This shaft turns once for 10 mm of a gauge's plunger. All distances are from the rear face of the front bearing plate. The plate is 2 mm thick and the rear bearing's near face lies 9.8 mm behind; both have 1 mm holes, and the rear one is 1 mm thick. The plunger's rack, of 0.625 mm pitch with 20 degree flanks, is centred 7.2 mm behind, up to 3.2 mm wide, with its pitch line 1.63 mm from the shaft's axis. A brass wheel, 0.8 mm thick with a 3 mm bore, sits 1.9 to 2.7 mm behind and must not slip. In front, a hand's hub with a 0.7 H7 bore starts 2.4 mm out; it is pushed on with up to 90 N while the shaft's rear end is backed. The teeth run dry. 20,000 a year.

With a pitch of 0.625 mm, 16 teeth make exactly 10 mm. Sixteen is just under the count where 20 degree teeth start to be undercut, so I shift the profile outward by 0.2 module.

The shaft is turned from 420 stainless steel, hobbed, hardened and ground on its pivots and seats. The hob runs right through the wheel's seat. There the teeth are turned down to stubs 3.03 mm across, which bite into the wheel's 3 mm bore, while the full teeth behind, 3.66 mm across, form its shoulder.

Pivots of 0.985 mm run with 0.015 mm of play, and each shoulder has 0.1 mm of end room. The hub seats on 0.3 mm of 0.72 mm diameter, behind a 1:20 taper that leads it on straight. Its 90 N pass out through the chamfered rear end at 90 / 0.48 = 190 MPa, easy for hardened steel.

CAD program (CadQuery, mm):

```python
"""Rack pinion. z = 0 is the plunger's axis, 7.2 mm behind the front plate's rear face; z points forward, to the hand."""

from math import acos, cos, degrees, pi, radians, sin, tan
import cadquery as cq

PLAY, TIGHT, SNUG = 0.015, 0.03, 0.02  # clearance of pivots and spigots; interference of firm and of light press fits
EDGE = 0.2  # broken edges
SMALL_HAND_Z = 10.6
HUB_BORE = 0.7
PIPE_L = 1
HUB_GRIP, HUB_LEAD, HUB_TAPER = 0.3, 1.2, 1 / 20  # the arbor's end: a short seat on a shoulder, and a taper that leads onto it
PLATE_FRONT = 9.2
PLATE_T = 2
PLATE_REAR = PLATE_FRONT - PLATE_T
BRIDGE_T = 1
HIGH_Z = -2.6
RACK_PITCH = 0.625
RACK_TEETH = 16
RACK_SHIFT = 0.2
RACK_MODULE = RACK_PITCH / pi
DEDENDUM = 1.35
PRESSURE = 20
WHEEL_Z, WHEEL_T, WHEEL_BORE = 4.5, 0.8, 3
PIVOT_HOLE = 1
END_SHAKE = 0.1
PIVOT = PIVOT_HOLE - PLAY
RACK_FACE = (-1.5, WHEEL_Z)
BODY_D = 1.4
LEAD = 0.3
COLLET_Z = WHEEL_Z + WHEEL_T + LEAD
BEZEL_FRONT = 16


def polar(radius, angle):
    return radius * cos(radians(angle)), radius * sin(radians(angle))


def gear(module, teeth, shift=0, addendum=1):
    """Involute teeth, the first one on +x."""
    pitch, slope = module * teeth / 2, radians(PRESSURE)
    base, root, tip = pitch * cos(slope), pitch + (shift - DEDENDUM) * module, pitch + (shift + addendum) * module
    thick = module * (pi / 2 + 2 * shift * tan(slope))

    def half(r):
        a = acos(min(1, base / r))
        return degrees(thick / 2 / pitch + tan(slope) - slope - tan(a) + a)

    flank = [base + (tip - base) * (k / 4)**1.5 for k in range(5)]
    outline = cq.Workplane("XY", origin=(0, 0, -BEZEL_FRONT)).moveTo(*polar(root, -half(root)))
    for k in range(teeth):
        middle = 360 * k / teeth
        up = [polar(r, middle - half(r)) for r in flank]
        down = [polar(r, middle + half(r)) for r in reversed(flank)]
        outline = (
            outline.lineTo(*up[0])
            .threePointArc(up[1], up[2])
            .threePointArc(up[3], up[4])
            .threePointArc(polar(tip, middle), down[0])
            .threePointArc(down[1], down[2])
            .threePointArc(down[3], down[4])
            .lineTo(*polar(root, middle + half(root)))
            .lineTo(*polar(root, middle + 360 / teeth - half(root)))
        )
    return outline.close().extrude(2 * BEZEL_FRONT)


SHOULDER = PLATE_REAR - END_SHAKE
WHEEL_SEAT = [(WHEEL_BORE + TIGHT, WHEEL_Z), (WHEEL_BORE + TIGHT, WHEEL_Z + WHEEL_T), (WHEEL_BORE - 0.1, COLLET_Z)]


def rear_pivot(bridge_z):
    end, foot = bridge_z - BRIDGE_T, bridge_z + END_SHAKE
    return [(PIVOT - EDGE, end), (PIVOT, end + EDGE / 2), (PIVOT, foot), (BODY_D, foot)]


def hand_pivot(hand_z):
    """The front pivot runs on to the shoulder on which the hand's hub seats."""
    seat, foot = HUB_BORE + SNUG, hand_z - PIPE_L
    return [(BODY_D, SHOULDER), (PIVOT, SHOULDER), (PIVOT, foot), (seat, foot), (seat, foot + HUB_GRIP),
            (seat - HUB_LEAD * HUB_TAPER, foot + HUB_GRIP + HUB_LEAD)]


RACK_ARBOR = ([*rear_pivot(HIGH_Z), (BODY_D, RACK_FACE[0])], RACK_MODULE * (RACK_TEETH + 2 * RACK_SHIFT + 2),
              [*WHEEL_SEAT, (BODY_D, COLLET_Z), *hand_pivot(SMALL_HAND_Z)])


def arbor(rear, d, front, teeth):
    d += EDGE
    outline = [(0, rear[0][1]), *rear, (d, rear[-1][1]), (d, front[0][1]), *front, (0, front[-1][1])]
    return (
        cq.Workplane("XZ")
        .polyline([(diameter / 2, z) for diameter, z in outline])
        .close()
        .revolve(360, (0, 0, 0), (0, 1, 0))
        .intersect(teeth)
    )


result = arbor(*RACK_ARBOR, gear(RACK_MODULE, RACK_TEETH, RACK_SHIFT))
```
